The hollow vacuum chambers of a suction gripper are closed at each end by a flat cap. The joint must not leak, and it is opened now and then to clean out cardboard dust.

- Chamber end: a sawn aluminium face, 112 × 42 mm, round an opening of 88 × 26 mm with 4 mm corners. In each short side are two grooves, 1.5 mm deep, from outside.
- Cap: flat plastic, 8 mm thick, same outline.
- Four M4 screws at 100 × 26 mm hold it; they pass through the joint.
- Vacuum down to −75 kPa, switched with every carton.
- Nothing may hang into the opening or stand out past the outline.
- 5 to 40 °C, air with traces of oil; 1,200 a year.

A sawn face isn't smooth, and the screws stand in the middle of the sealing land. A cord in a groove would have to be machined in and led round them. A flat frame lies on the face instead and seals round each screw as well.

NBR stands the oil in the air. At 1.5 mm it is thick enough to fill saw marks. The frame follows the chamber's end with every edge set back by 1.5 mm: 109 × 39 mm outside, 91 × 29 inside with 5.5 mm corners. That makes the land 9 mm wide at the short sides and 5 at the long ones. The outer grooves reach only to the frame's edge, so beside them all 9 mm still seal.

A frame cut flush with the chamber's end wouldn't stay within its edges once it is screwed down. Rubber keeps its volume: pressed from 1.5 to 1.25 mm, a 12 mm land bulges by about 12 × 0.25 / (2 × 1.25) = 1.2 mm at each edge and an 8 mm land by 0.8, into the opening and past the outline. The lands of 9 and 5 mm bulge by 0.9 and 0.5 mm, which the 1.5 mm take up.

The four holes are 4.5 mm and leave 2.25 mm of rubber towards the outside and 3 towards the opening's round corners. The vacuum itself pulls the cap on, over the opening of the pressed frame, with 89 × 28 mm × 75 kPa = 187 N. A steel-rule die cuts outline, opening and holes from strip in one stroke.

CAD program (build123d, mm):

```python
"""Gasket."""

import math
from typing import NamedTuple
from build123d import *

STOCK = 3  # left on cast faces that are machined
LEAD = 0.8  # chamfer at the mouth of a seat
EDGE = 0.5  # break on a cut edge that a hand meets
DRILL_POINT = 140


class Thread(NamedTuple):
    pitch: float
    clearance: float
    head: float
    key: float


M = {3: Thread(0.5, 3.4, 5.5, 2.5), 4: Thread(0.7, 4.5, 7, 3), 5: Thread(0.8, 5.5, 8.5, 4), 6: Thread(1, 6.6, 10, 5),
     8: Thread(1.25, 9, 13, 6), 10: Thread(1.5, 11, 16, 8), 12: Thread(1.75, 13.5, 18, 10), 16: Thread(2, 18, 24, 14)}
MANIFOLD_W = 112
MANIFOLD_H = 42
MANIFOLD_R = 2
MANIFOLD_ROOM, MANIFOLD_ROOM_R = (88, 26), 4
END_CAP_SCREWS = (100, 26)
GASKET_T = 1.5
GASKET_SETBACK = 1.5  # of every edge from the chamber's, since the pressed rubber bulges


def corners(face, w, h):
    return [face * Pos(i * w / 2, j * h / 2) for i, j in ((1, 1), (-1, 1), (-1, -1), (1, -1))]


def belt(circles):
    """The outline of a belt laid anticlockwise round circles (x, y, r); a negative r bends it inward."""
    runs = []
    for (x0, y0, r0), (x1, y1, r1) in zip(circles, circles[1:] + circles[:1]):
        way = math.atan2(y1 - y0, x1 - x0) - math.asin((r1 - r0) / math.hypot(x1 - x0, y1 - y0))
        right = Vector(math.sin(way), -math.cos(way))
        runs.append((Vector(x0, y0) + right * r0, Vector(x1, y1) + right * r1))
    with BuildSketch() as outline:
        with BuildLine():
            for (a, b), (c, _) in zip(runs, runs[1:] + runs[:1]):
                Line(a, b)
                TangentArc(b, c, tangent=b - a)
        make_face()
    return outline.face()


def pad(w, h, r, x=0, y=0):
    return belt([(x + i * (w / 2 - r), y + j * (h / 2 - r), r) for i, j in ((1, 1), (-1, 1), (-1, -1), (1, -1))])


def arc_slot(r, first, last, width, centre=(0, 0)):
    with BuildSketch() as slot:
        with BuildLine(mode=Mode.PRIVATE) as line:
            CenterArc(centre, r, first, last - first)
        SlotArc(line.edge(), width)
    return slot.face()


def turned(*profile):
    """A body of revolution about z from (diameter, z) or (diameter, z, corner radius) points."""
    with BuildPart() as body:
        with BuildSketch(Plane.XZ) as section:
            Polygon(*[(p[0] / 2, p[1]) for p in profile], align=None)
            for d, z, r in (p for p in profile if len(p) == 3):
                fillet(section.vertices().sort_by_distance((d / 2, z))[0], r)
        revolve()
    return body.part


def tap_drill(m):
    return round((m - M[m].pitch) * 10 + 0.01) / 10


def edge_break(cut):
    """The groove that a chamfer mill's point runs along a rim or an edge."""
    def vee(at):
        return (at - 2 * EDGE, EDGE), (at + 2 * EDGE, -3 * EDGE), (at + 6 * EDGE, EDGE)

    with BuildPart() as chip:
        if cut.how == "edge":
            with BuildSketch(Plane.YZ):
                Polygon(*vee(-4 * EDGE), align=None)
            extrude(amount=cut.size / 2, both=True)
        elif isinstance(cut.size, tuple):
            with BuildSketch(Plane.XZ) as section:
                Polygon(*vee(cut.size[0] / 2), align=None)
            sweep(section.sketch, pad(*cut.size, cut.corner).outer_wire())
        else:
            with BuildSketch(Plane.XZ.rotated((0, 0, -cut.span / 2))) as section:
                Polygon(*vee(cut.size / 2), align=None)
            revolve(section.sketch, revolution_arc=cut.span)
    return chip.part


def cutter_shape(cut):
    d, top = cut.size, cut.above
    if cut.how in ("rim", "edge"):
        return edge_break(cut)
    if isinstance(d, tuple):
        return Solid.extrude(pad(*d, cut.corner).moved(Pos(0, 0, -cut.depth)), (0, 0, cut.depth + top))
    if cut.how == "slot":
        return Solid.extrude(arc_slot(*cut.arc, d), (0, 0, -cut.depth))
    if cut.how == "spigot":
        return turned((d - 2 * LEAD, 0), (d, -LEAD), (d, -cut.depth), (d + 4 * STOCK, -cut.depth), (d + 4 * STOCK, 0))
    wall = [(d, top), (d, -cut.depth), (0, -cut.depth - cut.point)]
    if cut.how == "lead":
        wall = [(d + 2 * LEAD, 0), (d, -LEAD), (0, -LEAD)]
    elif cut.how == "seat":
        wall[:1] = [(d + 2 * LEAD, 0), (d, -LEAD)]
    elif cut.how in ("tap", "ream") and not cut.through:
        pilot, run_out = (tap_drill(d), 3 * M[d].pitch) if cut.how == "tap" else (d - 0.1, 2)
        point = pilot / 2 / math.tan(math.radians(DRILL_POINT / 2))
        wall[2:] = [(pilot, -cut.depth), (pilot, -cut.depth - run_out), (0, -cut.depth - run_out - point)]
    return turned((0, wall[0][1]), *wall)


def machine(cuts):
    """Takes the listed features off the part that is being built."""
    add([shape.moved(place) for cut in cuts for shape in [cutter_shape(cut)] for place in cut.at], mode=Mode.SUBTRACT)


outside = pad(MANIFOLD_W - 2 * GASKET_SETBACK, MANIFOLD_H - 2 * GASKET_SETBACK, MANIFOLD_R)
outline = outside - pad(*(v + 2 * GASKET_SETBACK for v in MANIFOLD_ROOM), MANIFOLD_ROOM_R + GASKET_SETBACK)
thickness = GASKET_T
screws = corners(Pos(0, 0), *END_CAP_SCREWS)
m = 4
cuts = ()

with BuildPart() as plate:
    with BuildSketch():
        add(outline)
        with Locations(screws):
            Circle(M[m].clearance / 2, mode=Mode.SUBTRACT)
    extrude(amount=thickness)
    if cuts:
        machine(cuts)

result = plate.part
```
